Needed: the plate that carries four suction cups on a prototype gripper and ties its upper works to two posts. Quantity is 2 a year.

The datum is the middle of the square of cups, x forward. Cups stand at (±47, ±47), each on a holder clamped by a G1/8 thread, 9.73 mm across, from below. The posts' tops are 40 × 20 mm, centred at (4, ±56), with 6 mm screws at x −7 and 15. A 12 mm wooden plate, 68 mm wide, lies on top, held by 4 mm screws from below at x −41, 9 and 59, y ±22. It carries a hinged blade in front. Blade and rod move through the middle plane, so leave a way 14 mm wide open ahead of x 64.

Each cup pulls up to 42 N. A jam presses 247 N on the blade's tip at x 179. Keep inside x −75 to 80, y ±72.

The plate has to carry the jam's moment across the 12 mm gap between the wooden plate's edge and each post, and it must be thin enough for the short G1/8 threads to reach their holders. A flat sheet of 6061-T6, 2 mm thick, does both. At 1.5 mm the bending stress would be 1.8 times as high. Even at 2 mm the margin at the post screws is small by estimate, so it needs a load test.

It is laser-cut in one piece, 140 × 132 mm, with no bends. Holes are cut before the outline and the edges are deburred.

The cup holes are 10 mm and pass the threads. The post screws get 6.6 mm, and the wooden plate's screws 4.5 mm. A notch 16 mm wide and 9 mm deep in the front edge lets blade and rod through. The sheet's four outer corners and the notch's two inner ones have a 3 mm radius; the two at the notch's mouth stay square.

The part in OpenSCAD (millimetres):

```openscad
// Cup plate. The brief's datum is at x = 114, y = 0 here; the underside lies on z = 0, and near is toward -y.

$fn = 96;

BASE_L = 138;
WIDTH = 132;
POST_W = 40;
POST_T = 20;
POST_X = BASE_L - POST_W / 2;
POST_Y = (WIDTH - POST_T) / 2;
POST_SCREW_PITCH = 22;
HEAD_CLEAR = 6.6;
SHEET_T = 2;
SHEET_REAR = 46;
SHEET_L = 140;
SHEET_CORNER = 3;
SHEET_NOTCH = [9, 16];  // long and wide: rod and blade pass the front edge
CUP_X = 114;  // middle of the square of cups
CUP_PITCH = 94;
CUP_HOLE = 10;  // passes G1/8
TOP_SCREW_X = 123;
TOP_SCREW_GRID = [50, 44, 3, 2];  // x pitch, y pitch, x count, y count
TOP_CLEAR = 4.5;

// Points of a pattern that is centred on x and on the gripper's middle plane.
function grid(x, x_pitch, y_pitch, x_count = 2, y_count = 2) = [
    for (i = [0 : x_count - 1], j = [0 : y_count - 1])
        [x + (i - (x_count - 1) / 2) * x_pitch, (j - (y_count - 1) / 2) * y_pitch]
];

CUPS = grid(CUP_X, CUP_PITCH, CUP_PITCH);  // near rear, far rear, near front, far front
POST_SCREWS = grid(POST_X, POST_SCREW_PITCH, 2 * POST_Y);
TOP_SCREWS = grid(TOP_SCREW_X, TOP_SCREW_GRID[0], TOP_SCREW_GRID[1], TOP_SCREW_GRID[2], TOP_SCREW_GRID[3]);

module rounded_rectangle(size, r) {
    offset(r = r)
        offset(delta = -r)
            square(size, center = true);
}

module holes(points, d) {
    for (p = points)
        translate(p)
            circle(d = d);
}

module plate() {
    linear_extrude(height = SHEET_T)
        difference() {
            translate([SHEET_REAR + SHEET_L / 2, 0])
                rounded_rectangle([SHEET_L, WIDTH], SHEET_CORNER);
            translate([SHEET_REAR + SHEET_L, 0])
                rounded_rectangle([2 * SHEET_NOTCH[0], SHEET_NOTCH[1]], SHEET_CORNER);
            holes(CUPS, CUP_HOLE);
            holes(POST_SCREWS, HEAD_CLEAR);
            holes(TOP_SCREWS, TOP_CLEAR);
        }
}

plate();
```
